- Port half of a patrol drone's body; it meets its twin on the centre plane. Datum: x to port from that plane, y aft of the wing's leading edge, z up from the ground.
- Houses packs 76 wide and 102 high, y -130 to 60, z 188 to 290.
- Nose: open at y -362, 98 across about z 245, for a camera unit. One M3 screw with a 7 mm washer enters at y -342, 60° round from straight down.
- Tail piece takes over at y 160; the body is 64 wide at y 170.
- Hatch and wing fairing sit above a line from z 298 at y -284 to z 326 at y -18, then level.
- Leg fitting fills the belly at y -272, 32 long, up to z 181.
- Antenna boss, 12.7 across, at (67, -190, 199), pointing 29° down.
- Water collects 14 off centre at y -234, -173, -68 and -53. Cooling air enters under the nose.
- Packs weigh 3 kg, at up to 4 g, and rest on cross frames inside. Rain.
- 120 a year.

The body is a smooth closed shape that has to be opened somewhere to be made and filled. The split on the centre plane leaves a half that is 76 mm deep at its widest and has no undercut, so it can be vacuum-formed in ABS over one plug and lifted straight off.

The packs' 3 kg at 4 g is 118 N. Frames bonded into both halves spread it, so the shell works as a skin and 1.5 mm is enough. Each half stops 0.08 mm short of the centre plane, to leave a fine seam.

A router trims the edges: the hatch line, the level sill under the wing and the notch for the leg fitting, with 6.5 mm corners at the notch and the hatch's front. Eight holes are then drilled: 7.5 mm for the camera screw and its washer, 13 mm for the antenna boss, two 6 mm air inlets under the nose, and a 6 mm drain at each of the four low points.

The part in FreeCAD (millimetres):

```python
"""Port shell."""

import math

import FreeCAD as App
import Part
from FreeCAD import Vector

SEAM = 0.08
DOME_Y = -362
DOME_Z = 245
POD_WALL = 1.5
POD_JOINT_Y = 160
TRIM_R = 6.5
POD_ROWS = [(DOME_Y - 10, 47, 199, 291, (2, 2), DOME_Z), (DOME_Y, 49, 196, 294, (2, 2), DOME_Z), (-330, 56, 186, 304, (2.05, 2.1), 245), (-280, 65, 175, 317, (2.1, 2.3), 246), (-220, 72, 168, 330, (2.2, 2.5), 248),
            (-150, 76, 164, 341, (2.2, 2.6), 250), (-80, 73, 163, 350, (2.2, 2.7), 250), (-10, 65, 164, 354, (2.2, 2.8), 250), (60, 54, 168, 358, (2.4, 2.8), 248),
            (120, 45, 174, 362, (3, 2.6), 242), (170, 32, 182, 362, (3, 2.4), 234), (214, 14, 196, 362, (2.6, 2.2), 228)]
HATCH_Y = (-284, -18)
DECK_Z = (298, 326)
ANTENNA_AT = (67, -190, 199)
ANTENNA_DROP = 29
ANTENNA_BOSS = (12.7, 6.5)
AIR_INLETS, LEG_PAD = [(14, -322, 180), (14, -308, 176)], (24, 16, 181)  # half width, half length, top
DRAIN_D, DRAIN_X, DRAINS = 6, 14, [(-234, 166), (-173, 162), (-68, 160), (-53, 160)]  # y, z under the low point of each bay of the belly
FRONT_BOW_Y = -272
BAY_SCREWS = (60, -60)
BAY_SCREW_Y = 20
Y, Z = Vector(0, 1, 0), Vector(0, 0, 1)


def spline(points, start, end):
    """A smooth cubic edge through points, one unit of parameter apart, with the given derivatives at its ends."""
    last = len(points) - 1
    steps = [(points[0] + start * (1 / 3), 0.0)]
    for i in range(1, last):
        before = 1 / 4 if i == 1 else 1 / 6
        after = 1 / 4 if i == last - 1 else 1 / 6
        p, g = steps[-1]
        pivot = 1 - before - after - before * g
        steps.append(((points[i] - p * before) * (1 / pivot), after / pivot))
    poles = [points[-1], points[-1] - end * (1 / 3)]
    for p, g in reversed(steps):
        poles.append(p - poles[-1] * g)
    poles.append(points[0])
    curve = Part.BSplineCurve()
    curve.buildFromPolesMultsKnots(poles[::-1], [4] + [1] * (last - 1) + [4], [float(k) for k in range(last + 1)], False, 3)
    return curve.toShape()


def cross_section(y, x0, x1, z0, z1, n, mid):
    """The outline across Y at y: x0 to x1 wide at height mid, z0 to z1 high. n, above and below: 2 an ellipse, 3 full."""
    x, half, edges = (x0 + x1) / 2, (x1 - x0) / 2, []
    for high, power in zip((z1 - mid, z0 - mid), n):
        fine = []
        for k in range(401):
            t = k * math.pi / 400
            rise = abs(math.sin(t)) ** (2 / power) if 0 < k < 400 else 0
            across = math.copysign(abs(math.cos(t)) ** (2 / power), math.cos(t))
            fine.append(Vector(-(x + half * across), y, mid + high * rise))
        run = [0.0]
        for a, b in zip(fine, fine[1:]):
            run.append(run[-1] + (b - a).Length)
        points, i = [fine[0]], 0
        for k in range(1, 12):
            s = run[-1] * k / 12
            while run[i + 1] <= s:
                i += 1
            points.append(fine[i] + (fine[i + 1] - fine[i]) * ((s - run[i]) / (run[i + 1] - run[i])))
        points.append(fine[-1])
        way = Vector(0, 0, math.copysign(run[-1] / 12, high))
        edges.append(spline(points, way, way * -1))
    return Part.Wire(edges)


def rounded(row, depth):
    """Rows that close an end over depth as a barrel about z."""
    y, x0, x1, z0, z1, n, mid = row
    out = []
    for f in (0.12, 0.2, 0.3, 0.4, 0.5, 0.6, 0.7, 0.8, 0.87, 0.93, 0.97, 0.99, 1):
        fz = 1 - (1 - f) ** 4 * 0.1
        out.append((y + depth * (1 - math.sqrt(1 - f * f)), x0 * f, x1 * f, mid + (z0 - mid) * fz, mid + (z1 - mid) * fz, n, mid))
    return out


def even(rows, count):
    """Rows at even steps, on curves that pass through the given ones and never overshoot them."""
    flat = [(*r[:5], *r[5], r[6]) for r in rows]
    steps = [math.hypot(b[0] - a[0], max(abs(v - u) for u, v in zip(a[1:5], b[1:5]))) for a, b in zip(flat, flat[1:])]
    rates = [[(v - u) / h for u, v in zip(a, b)] for a, b, h in zip(flat, flat[1:], steps)]
    slopes = [rates[0], *([2 * p * q / (p + q) if p * q > 0 else 0 for p, q in zip(a, b)] for a, b in zip(rates, rates[1:])), rates[-1]]
    out = []
    for i in range(count):
        s, k = i * sum(steps) / (count - 1), 0
        while k < len(steps) - 1 and s > steps[k]:
            s, k = s - steps[k], k + 1
        t, h = s / steps[k], steps[k]
        r = [(1 + 2 * t) * (1 - t) ** 2 * a + t * (1 - t) ** 2 * h * p + t * t * (3 - 2 * t) * b + t * t * (t - 1) * h * q for a, b, p, q in zip(flat[k], flat[k + 1], slopes[k], slopes[k + 1])]
        out.append((*r[:5], (r[5], r[6]), r[7]))
    return out


def body(rows, wall, end, past=1.0, count=40):
    """A smooth solid along y through rows, closed over the depth end; with wall, the room inside it, which runs past the square front."""
    rows = [(y, -half, half, z0, z1, n, mid) for y, half, z0, z1, n, mid in rows]
    near = [(rows[max(k - 1, 0)], rows[min(k + 1, len(rows) - 1)]) for k in range(len(rows))]

    def fuller(n, size):
        # keeps the wall even in the corners
        return 1 / (0.5 - math.log2((size * 2 ** (0.5 - 1 / n) - wall) / (size - wall)))

    rows = [(r[0], *(r[i] + wall * math.hypot(1, (b[i] - a[i]) / (b[0] - a[0])) * (1 if i % 2 else -1) for i in range(1, 5)), tuple(fuller(n, r[2]) for n in r[5]), r[6]) for r, (a, b) in zip(rows, near)]
    if wall:
        rows[0] = (rows[0][0] - past, *rows[0][1:])
    last = (rows[-1][0] - wall, *rows[-1][1:])
    rows = rows[:-1] + rounded(last, wall - end)[::-1]
    return Part.makeLoft([cross_section(*r) for r in even(rows, count)], True, False, False, 8)


SILL_Z = DECK_Z[1]
ANTENNA_WAY = Vector(math.cos(math.radians(ANTENNA_DROP)), 0, -math.sin(math.radians(ANTENNA_DROP)))
BAY_SCREW_WAY = Vector(math.sin(math.radians(BAY_SCREWS[0])), 0, -math.cos(math.radians(BAY_SCREWS[0])))
DOME_CENTRE = Vector(0, DOME_Y, DOME_Z)


def pod_body(wall=0.0):
    return body(POD_ROWS, wall, end=14)


def above_sill():
    """What lies above the shells' top edge: the hatch and, behind it, the wing's saddle."""
    front, back = HATCH_Y[0], POD_JOINT_Y + 20
    outline = [(front, DECK_Z[0]), (HATCH_Y[1], SILL_Z), (back, SILL_Z), (back, 365), (front, 365)]
    points = [Vector(-100, y, z) for y, z in outline]
    opening = Part.Face(Part.makePolygon(points + points[:1])).extrude(Vector(200, 0, 0))
    corner = Vector(0, front, DECK_Z[0])
    return opening.makeFillet(TRIM_R, [e for e in opening.Edges if (e.CenterOfMass - corner).Length < 0.01])


def leg_notch():
    """The opening in the belly for the front legs' pad."""
    notch = Part.makeBox(200, 2 * LEG_PAD[1], 30, Vector(-100, FRONT_BOW_Y - LEG_PAD[1], LEG_PAD[2] - 30))
    return notch.makeFillet(TRIM_R, [e for e in notch.Edges if e.Length > 199])


def shell_holes():
    """A point outside the shell, the way in and the diameter of each drilled hole."""
    holes = [(DOME_CENTRE + Y * BAY_SCREW_Y + BAY_SCREW_WAY * 59, BAY_SCREW_WAY * -1, 7.5)]
    holes += [(Vector(*at), Vector(-0.25, 0.2, 1), 6) for at in AIR_INLETS]
    holes += [(Vector(DRAIN_X, y, z), Z, DRAIN_D) for y, z in DRAINS]
    holes.append((Vector(*ANTENNA_AT) + ANTENNA_WAY * 2, ANTENNA_WAY * -1, ANTENNA_BOSS[0] + 0.3))
    return holes


shell = pod_body().cut(pod_body(POD_WALL))
shell = shell.common(Part.makeBox(100 - SEAM, POD_JOINT_Y - SEAM - DOME_Y, 264, Vector(SEAM, DOME_Y, 100)))
shell = shell.cut(above_sill())
shell = shell.cut(leg_notch())
for at, inward, d in shell_holes():
    shell = shell.cut(Part.makeCylinder(d / 2, 12, at, inward))

result = shell
Part.show(result)
```
